This part carries the plate carrier of a bench washer out in front of its drive, through an opening in a wall, and meets spilt buffer and 70% ethanol. Taking the line of the drive slide's two screws as datum, the slide's underside reaches 30 mm to front and rear and its M4 screws stand 14 mm to either side of the middle; the carrier's underside lies in the same plane, with M4 screws 12 mm to either side at 86 and 146 mm forward. The whole moves 138 mm sideways in an opening 188 mm wide, a tray's lip crosses 6.5 mm below that plane at 32 to 34 mm forward, and someone may lean on the plate's front edge, 190 mm forward, with 100 N without bending anything for good; 1,000 a year.

Slide and carrier sit in one plane, so a flat bar joins them and no fold is needed. It is laser-cut from stainless sheet, because it stands in the path of spills, then drilled and tapped M4 in a jig and passivated.

The lip leaves 6.5 mm of height. A 5 mm bar uses most of it, with 1.5 mm to spare, and gives the M4 threads seven turns without nuts. At the slide's screws two holes leave 34 mm of the 42 mm width: 100 x 190 / (34 x 5² / 6) = 134 MPa, about two thirds of the steel's yield.

The opening would pass 188 - 138 = 50 mm, so 42 mm keeps 4 mm clear at each end of the travel. The bar is 188 mm long. It ends flush with the slide's rear face and 12 mm beyond the foremost carrier screws. The corners are rounded to 4 mm.

The part in FreeCAD (millimetres):

```python
"""Carrier bracket. The line of the slide's screws lies at y = 221, forward is -Y, and slide and carrier sit on the top face, z = 5."""

import FreeCAD as App
import Part
from FreeCAD import Vector

CARRIER_SCREWS = [(x, y) for x in (-12, 12) for y in (-20, 40)]
HEAD_Y = 95
SLIDE_Y = 221
SLIDE = (44, 60, 20)
SLIDE_SCREWS = [(-14, 0), (14, 0)]
BRACKET_W = 42
BRACKET_T = 5


def shifted(points, x, y):
    return [(x + u, y + v) for u, v in points]


def holes(piece, points, d):
    """Cuts holes through the bracket."""
    drills = [Part.makeCylinder(d / 2, BRACKET_T + 2, Vector(x, y, -1)) for x, y in points]
    return piece.cut(drills)


BRACKET_M4 = shifted(CARRIER_SCREWS, 0, HEAD_Y) + shifted(SLIDE_SCREWS, 0, SLIDE_Y)

y0, y1, w = HEAD_Y - 32, SLIDE_Y + SLIDE[1] / 2, BRACKET_W / 2
part = Part.makeBox(BRACKET_W, y1 - y0, BRACKET_T, Vector(-w, y0, 0))
corners = [e for e in part.Edges if e.BoundBox.ZLength > BRACKET_T / 2]
part = part.makeFillet(4, corners)
part = holes(part, BRACKET_M4, 4)

result = part
Part.show(result)
```
